The drive electronics of a mobile robot are reached through an opening in its painted top skin. A removable lid must close it against splashes. Datum: x forward from the opening's rear edge, y from the centre line.

- Opening: 573 long, y = ±72, corners of 16 mm radius.
- Eight M4 nuts in the skin at x = 10, 195, 380 and 565, y = ±82.
- A foam seal and 1 mm washers, 10 mm across, lie between lid and skin.
- Equipment rails stand at y = ±95. The plastic caps on their front ends, x = 576 to 591, reach in to y = ±92. A plate lies 20 mm above the skin.
- A rubber cable port fits a 36 x 24 mm hole at x = 222, y = 0.
- Hands lift it out during service, so edges must not cut.
- White, to match the skin. 100 a year.

A flat lid is enough, because the seal sits on a flat skin and there is little height to spare. It laps the opening by 20 mm at the ends and 19 mm at the sides, which makes it 613 x 182 mm and puts the screws within 0.5 mm of the middle of the side laps, with foam on both sides of each washer. A lap of 20 mm at the sides too would stop only 0.1 mm short of the rails' front end caps, and paint and the play of the screws use that up: the lid would bind there. At y = ±91 it stops 1.1 mm short of the caps and 4 mm short of the rails.

The seal must stay pressed between screws 185 mm apart. At equal thickness steel is three times as stiff as aluminium, so I take 1.5 mm DC01 and accept about 1.3 kg.

The laser cuts the outline with 6 mm corners, the port and eight 4.5 mm holes. The outer edges are broken by 0.3 mm before the white powder coat: this protects hands, and paint holds badly on a sharp edge.

The part in FreeCAD (millimetres):

```python
"""Hatch, in the vehicle's coordinates: the opening's rear edge (x = 0 in the brief) is at x = -310, the skin's top at z = 290."""

import FreeCAD as App
import Part
from FreeCAD import Vector

SIDES = (1, -1)  # left, right
CLEAR = {3: 3.4, 4: 4.5, 5: 5.5, 6: 6.6}  # clearance holes
EDGE_BREAK = 0.3  # brushed onto the cut edges of panels that are too large to be tumbled
TOP, SKIN = 290, 1.5
HATCH_REAR, HATCH_FRONT, HATCH_HALF, HATCH_GAP = -330, 283, 91, 1  # its sides pass the rails' end caps with 1.1 to spare
HATCH_SEAT_Y = 82  # the nuts in the skin
PORT_X, PORT_L, PORT_W = -88, 36, 24
HATCH_SEATS = [Vector(x, s * HATCH_SEAT_Y, TOP) for s in SIDES for x in (-300, -115, 70, 255)]


def break_cut_edges(sheet, size):
    """Bevels the outline of a flat sheet, on both of its faces."""
    middle = sheet.BoundBox.Center.z
    return sheet.makeChamfer(size, [e for e in sheet.Edges if abs(e.CenterOfMass.z - middle) > SKIN / 4])


def block(xs, ys, zs, radius):
    """A box between limits, its upright edges rounded."""
    box = Part.makeBox(xs[1] - xs[0], ys[1] - ys[0], zs[1] - zs[0], Vector(xs[0], ys[0], zs[0]))
    middle = (zs[0] + zs[1]) / 2
    return box.makeFillet(radius, [e for e in box.Edges if abs(e.CenterOfMass.z - middle) < 0.01])


def centred(size):
    return -size / 2, size / 2


hatch = block((HATCH_REAR, HATCH_FRONT), (-HATCH_HALF, HATCH_HALF), (TOP + HATCH_GAP, TOP + HATCH_GAP + SKIN), 6)
hatch = break_cut_edges(hatch, EDGE_BREAK)
port = block((PORT_X - PORT_L / 2, PORT_X + PORT_L / 2), centred(PORT_W), (TOP, TOP + 5), 3)
holes = [Part.makeCylinder(CLEAR[4] / 2, 5, seat) for seat in HATCH_SEATS]
hatch = hatch.cut([port] + holes)

result = hatch
Part.show(result)
```
